Between a thin steel plate and two circuit boards there is a 13.0 mm gap, and this part must fill it and stiffen the plate. Datum: the boards' front face z = 0, panel centre x = y = 0.

Two jack groups, centred at x = ±54.2, each take 91.6 × 19.4 mm. Bosses of 5.8 mm stand at ±49.3, ±5.2 from each group's centre, and screws into them clamp the stack. Solder tails stand 1.2 mm high along y = ±15, out to x = ±99.

The bracket's walls are at y = ±20.0. Its ribs begin at x = ±103.4 and leave 27.1 mm between them; use them as end stops.

A cord pull of 75 N bows the plate over a 201 mm span; the plate alone (EI 2.3 million N·mm²) gives 5.5 mm and we want 2. A punch tool strikes 150 N above the tails. Dry rooms, V-0; 30,000 a year.

Depth is free here, so plastic can do the stiffening. The full 13 mm in ABS V0, as walls under a deck, gives about 1,860 mm⁴, or 4.3 million N·mm². Added to the plate, that brings the bow to about 1.9 mm. It has to be one piece across both groups, because the pull is worst near the middle.

Two channels, 6 mm wide and 202 mm long, open toward the boards and clear the solder tails. The walls on either side of them, 1.6 and 2 mm thick, pass the tool's blow to the plate through a 1.6 mm deck. The mould opens straight, with half a degree of draft.

The two openings, 104.8 × 20.2 mm, clear the jacks and leave 0.2 mm to the bosses, which locate the frame lengthwise. The body is 206.2 × 39.3 mm. Its ends narrow to 25.2 mm and pass between the ribs, so its shoulders meet them after about 0.3 mm.

The model, in CadQuery:

```python
"""Frame."""

import cadquery as cq

FINE_DRAFT = 0.5
BRACKET_H = 38.5
RIB_X, RIB_T, RIB_PLAY = 104.5, 2.6, 0.2  # the bracket's ribs, end stops for the frame
PLATE_T = 1.5
MODULE_X = 54.2
BEZEL_T = 2
FRAME_L, FRAME_W, FRAME_OPEN_L, FRAME_OPEN_W = 217.6, 39.3, 104.8, 20.2  # the bosses locate it lengthwise
CHANNEL_Y, CHANNEL_L, CHANNEL_W, FRAME_DECK = 14.6, 202, 6, 1.6
END_W = 25.2  # the ends of frame and boards pass between the bracket's ribs
JACK_H = 16.5
PLATE_TOP = BRACKET_H + PLATE_T
BOARD_TOP = PLATE_TOP + BEZEL_T - JACK_H
FRAME_H = BRACKET_H - BOARD_TOP
END_X = RIB_X - RIB_T / 2 - RIB_PLAY / 2
MODULES = [-MODULE_X, MODULE_X]


def rounded_rects(length, width, radius, points=((0, 0),)):
    return cq.Sketch().push(list(points)).rect(length, width).reset().vertices().fillet(radius).reset()


def frame_channels():
    return (
        cq.Workplane("XY")
        .placeSketch(rounded_rects(CHANNEL_L, CHANNEL_W, 1, [(0, -CHANNEL_Y), (0, CHANNEL_Y)]))
        .extrude(FRAME_H - FRAME_DECK, taper=FINE_DRAFT)
    )


frame = cq.Workplane("XY")
for length, width in ((2 * END_X, FRAME_W), (FRAME_L, END_W)):
    frame = frame.union(
        cq.Workplane("XY").placeSketch(rounded_rects(length, width, 2)).extrude(FRAME_H, taper=FINE_DRAFT)
    )

openings = (
    cq.Workplane(cq.Plane(origin=(0, 0, FRAME_H), xDir=(1, 0, 0), normal=(0, 0, -1)))
    .placeSketch(rounded_rects(FRAME_OPEN_L, FRAME_OPEN_W, 1, [(x, 0) for x in MODULES]))
    .extrude(FRAME_H, taper=FINE_DRAFT)
)
frame = frame.cut(openings)
# the channels cover the solder tails
frame = frame.cut(frame_channels())

result = frame
```
